Please design the rod between an aileron servo's arm and the aileron's horn. It runs in the open air under a drone's wing, in dust and rain.

Both eyes are 2.03 mm holes in arms 2 mm thick, in one plane and 48 mm apart with the aileron at rest. The servo's arm is 15 mm long, and the servo gives up to 0.35 N m, so the rod pushes and pulls with 23 N. The aileron moves 20 degrees each way, and the rod turns in both eyes as it does. It must lie on the same side of both arms, with its axis 4.2 mm from their mid-plane. A push-on keeper, 2.5 mm long, holds each end on the far side with 0.2 mm of play.

Slack shows up as flutter, so keep it low. Two per aircraft, 500 a year.

One piece of 2 mm wire does the whole job: no clevis, thread or joint that can work loose. It fits the 2.03 mm eyes with 0.03 mm of play. Cold-drawn 304 stainless is stiff and doesn't rust under the wing.

Both ends are bent the same way, since the rod lies on one side of both arms. The bends have a 3 mm radius. An arm's near face is 4.2 - 1 = 3.2 mm from the rod's axis, so the pin is already straight where it enters the eye.

Each pin reaches 8.5 mm from the axis. That passes the arm, the play and the keeper, with 0.6 mm to spare.

The offset bends the wire: 23 x 4.2 = 97 N mm on a section modulus of 0.785 mm³ is about 123 MPa, which hard wire takes easily. Over 48 mm it would buckle only at some 650 N. The length is fixed by the bending, so trim is set at the servo.

The part in build123d (millimetres):

```python
"""Aileron rod. Its axis runs along x from the servo's eye at x = 0; the pins point to -z, and the arms' mid-plane lies at z = -4.2."""

import math
from build123d import *

SERVO_ARM = 15
ROD_D = 2
ROD_BEND = 3
ROD_PIN = 8.5
AILERON_SERVO, HORN_EYE = (116, -45, -4), (3, -19)  # from the inner end of the aileron's hinge line: the servo's shaft (along the hinge, aft, up) and the horn's eye (aft, up)
AILERON_ROD = math.dist((AILERON_SERVO[1], AILERON_SERVO[2] - SERVO_ARM), HORN_EYE)
length = AILERON_ROD
first = -ROD_PIN
last = -ROD_PIN

with BuildPart() as wire:
    with BuildLine() as path:
        FilletPolyline((0, 0, first), (0, 0, 0), (length, 0, 0), (length, 0, last), radius=ROD_BEND)
    with BuildSketch(Plane.XY.offset(first)):
        Circle(ROD_D / 2)
    sweep(path=path.line)

result = wire.part
```
